- This ring finishes the mouth of a model submersible's aft hull shell, and gives the main seal a face to press on.
- It must keep the two steel shells electrically apart, because they serve as the aerial.
- All distances run aft from the middle of the joint.
- Shell: bore 87 mm, outside 88 mm, edge at 4.1 mm.
- Seal: a soft ring of 5 mm section on an 82 mm circle, to be squeezed to 4 mm between two faces that lie equally far from the middle.
- Opposite seat: a 73.9 mm pilot reaches aft to 4.5 mm. Around it, a flat stop out to 76 mm diameter bears on this ring at 2 mm.
- A keel weight butts against the back at 9.05 mm.
- A ballast unit of up to 70.8 mm diameter passes through.
- At 5 m of fresh water the joint is pressed shut with 300 N. Ten are needed yearly.

The ring has to insulate, hold its size in water and take epoxy, so it is turned from phenolic laminate tube. No tooling is needed.

Its front face lies at 2 mm, half the squeezed seal's height, and stays plain and flat across the seal's track. The 74 mm bore gives the pilot 0.05 mm a side, which centres the two halves, and it clears the ballast unit.

A 90 mm rim, 2 mm thick, covers the shell's raw edge. Behind it, a 5 mm long neck of 86.7 mm enters the shell with 0.15 mm a side for glue, and ends at 9 mm, where the keel weight butts.

The bore's 0.5 mm chamfer leads the pilot in, and leaves the stop a ring from 75 to 76 mm diameter, or 119 mm². The 300 N then presses with 2.5 MPa, which is little for this laminate.

The model, in FreeCAD:

```python
"""Stern seat."""

import FreeCAD as App
import Part
from FreeCAD import Vector

GLUE_GAP = 0.15  # a side, where a drawn or printed bore takes a glued piece
HULL_R = 44
WALL = 0.5
SEAL_GAP = 4  # the 5 mm tube is squeezed by a fifth
RIM_D = 90
RIM_T = 2
SEAT_T = 5
PILOT_BORE = 74
RIM_Z = SEAL_GAP / 2 + RIM_T


def turned(*corners):
    """A round piece, from its half section through corners (radius, z)."""
    points = [Vector(r, 0, z) for r, z in corners]
    section = Part.Face(Part.makePolygon(points + points[:1]))
    return section.revolve(Vector(0, 0, 0), Vector(0, 0, 1), 360)


SEAT_D = 2 * (HULL_R - WALL - GLUE_GAP)


def seat_outside():
    face, back = SEAL_GAP / 2, RIM_Z + SEAT_T
    return [(RIM_D / 2 - 0.5, face), (RIM_D / 2, face + 0.5), (RIM_D / 2, RIM_Z - 0.5), (RIM_D / 2 - 0.5, RIM_Z),
            (SEAT_D / 2, RIM_Z), (SEAT_D / 2, back - 0.5), (SEAT_D / 2 - 0.5, back)]


bore, face, back = PILOT_BORE / 2, SEAL_GAP / 2, RIM_Z + SEAT_T
seat = turned(*seat_outside(), (bore + 0.5, back), (bore, back - 0.5), (bore, face + 0.5), (bore + 0.5, face))

result = seat
Part.show(result)
```
